Two plates of a small quadcopter have to be held exactly 30 mm apart at nose and tail, at four places. That is this part's job.

The lower plate is 3 mm thick and the upper 2 mm, both with 3.2 mm holes. An M3 × 8 screw comes through each plate into the part. The upper screws come out at every service. Soft mouldings that hold the camera and the antenna slide down over the part from above and will be bored to suit it, and must slide without catching.

The battery presses on the upper plate with 60 N at full thrust; assume that one part may have to take it all. It lives outdoors, and weight matters. 4,000 a year.

A plain round post with a thread in each end does this. I turn it from 6061-T6 bar, 5 mm across and 30 mm long, and anodise it for outdoor use. Steel would weigh nearly three times as much for strength that isn't needed: round an M3 thread 12.6 mm² of metal remains, and 60 N puts 4.8 MPa on it.

The screws reach 5 mm in through the lower plate and 6 mm through the upper. Both ends have 7.5 mm of thread in a 9.5 mm drilling, so neither screw bottoms and the post fits either way up. About 9.5 mm in the middle stays solid. Chamfers of 0.3 mm at the ends lead the soft mouldings on without cutting them.

CAD program (CadQuery, mm):

```python
"""Long standoff."""

import cadquery as cq

M3_CORE = 2.5
POST_D, LONG_POST, POST_THREAD, POST_DRILL = 5, 30, 7.5, 9.5
LEAD_IN = 0.3


def tapped_hole(thread, drilled):
    """Half section of a blind M3 hole, from its mouth to the drill's point: (r, depth)."""
    return [(1.5, 0), (1.5, thread), (M3_CORE / 2, thread), (M3_CORE / 2, drilled), (0, drilled + 0.3 * M3_CORE)]


length = LONG_POST

hole, r = tapped_hole(POST_THREAD, POST_DRILL), POST_D / 2
post = (
    cq.Workplane("XZ")
    .polyline([
        *hole[::-1],
        (r - LEAD_IN, 0),
        (r, LEAD_IN),
        (r, length - LEAD_IN),
        (r - LEAD_IN, length),
        *[(x, length - z) for x, z in hole],
    ])
    .close()
    .revolve(360, (0, 0), (0, 1))
)

result = post
```
